- Carries a tilting specimen stage on a vertical shaft in a vacuum chamber, turns with it at 10 rpm, and lets the user set the stage's height over 16 mm.
- Datum: the shaft's shoulder, with the post at its lowest.
- Above the shoulder the shaft is a spigot of 7 mm, 25 mm long. A flat lies 2.5 mm from its axis, from 4.5 to 23.5 mm up.
- A fixed baffle with a 17 mm hole surrounds the post from 2.5 to 4 mm up. The height lock must be reached above it.
- Tilt axis: horizontal, 36.5 mm up. The stage's knuckle is 5 mm thick beside the shaft's axis, is clamped by an M4 screw, and has flats 6 mm from the tilt axis that must stop it level and upright.
- Worst load: a sideways knock of 50 N on the tilted stage's upper edge, 33.6 mm above the tilt axis.
- No trapped air. Bare metal only. 150 a year.

Height, tilt and drive all meet in this post, so it is one piece of stainless 304, turned and then milled.

**Height.** A 7 mm reamed socket slides on the spigot. An M3 set screw, 6 mm up, just clears the baffle and bears on the flat, whose upper end stops it after 16 mm. 9 mm of spigot is then still inside. With the post 13 mm across, a 4 mm set screw ends flush. A 1.5 mm hole above the spigot's tip lets air out of the socket.

**Tilt.** The top is milled away to the axis, which leaves a flat for the knuckle. The step lies 6 mm under the tilt axis and so stops the knuckle at both ends of its travel.

**Strength.** The weakest section is the half-round at the M4 thread: 50 × 33.6 / 27 = 62 MPa, far below the yield of 304.

The part in FreeCAD (millimetres):

```python
"""Stage post."""

import math
import FreeCAD as App
import Part
from FreeCAD import Vector

UP = Vector(0, 0, 1)
LEFT = Vector(0, 1, 0)
EDGE = 0.5  # the usual chamfer of turned pieces
BLEED_D = 1.5  # lets the air out of a blind hole in the vacuum

SPIGOT_D = 7
SPIGOT_L = 25
SOCKET_CORE = SPIGOT_D - 0.2
SOCKET_REAMED, SOCKET_BLEED, SOCKET_DRILLED = SPIGOT_L + 0.5, SPIGOT_L + 1.5, SPIGOT_L + 3
STAGE_POST_D, STAGE_POST_Z, STAGE_SET_Z = 13, 312, 318
TILT_Z = 348.5
LAP_R = 6
LAP_T = 5
TILT_UP = TILT_Z - STAGE_POST_Z


def countersink(mouth, bore, angle=90):
    depth = (mouth - bore) / 2 / math.tan(math.radians(angle / 2))
    return Part.makeCone(mouth / 2, bore / 2, depth)


def spigot_socket(d):
    """The reamed, vented socket that sits on a drive shaft's spigot, in a foot of that diameter."""
    return [
        Part.makeCylinder(SPIGOT_D / 2, SOCKET_REAMED),
        Part.makeCylinder(SOCKET_CORE / 2, SOCKET_DRILLED),
        countersink(SPIGOT_D + 2 * EDGE, SPIGOT_D, 60),
        Part.makeCylinder(BLEED_D / 2, d, Vector(0, 0, SOCKET_BLEED), LEFT),
    ]


r, top = STAGE_POST_D / 2, TILT_UP + LAP_T
post = Part.makeCylinder(r, top, Vector(0, 0, 0), UP)
post = post.makeChamfer(EDGE, [e for e in post.Edges if isinstance(e.Curve, Part.Circle)])

# half lap; its step stops the knuckle
lap = Part.makeBox(2 * STAGE_POST_D, STAGE_POST_D, 2 * (LAP_R + LAP_T),
                   Vector(-STAGE_POST_D, 0, TILT_UP - LAP_R))
post = post.cut(lap)

for tool in spigot_socket(STAGE_POST_D):
    post = post.cut(tool)

post = post.cut(Part.makeCylinder(4 / 2, 2 * STAGE_POST_D, Vector(0, -STAGE_POST_D, TILT_UP), LEFT))  # M4
post = post.cut(Part.makeCylinder(3 / 2, STAGE_POST_D, Vector(0, 0, STAGE_SET_Z - STAGE_POST_Z), LEFT))  # M3

result = post.removeSplitter()
Part.show(result)
```
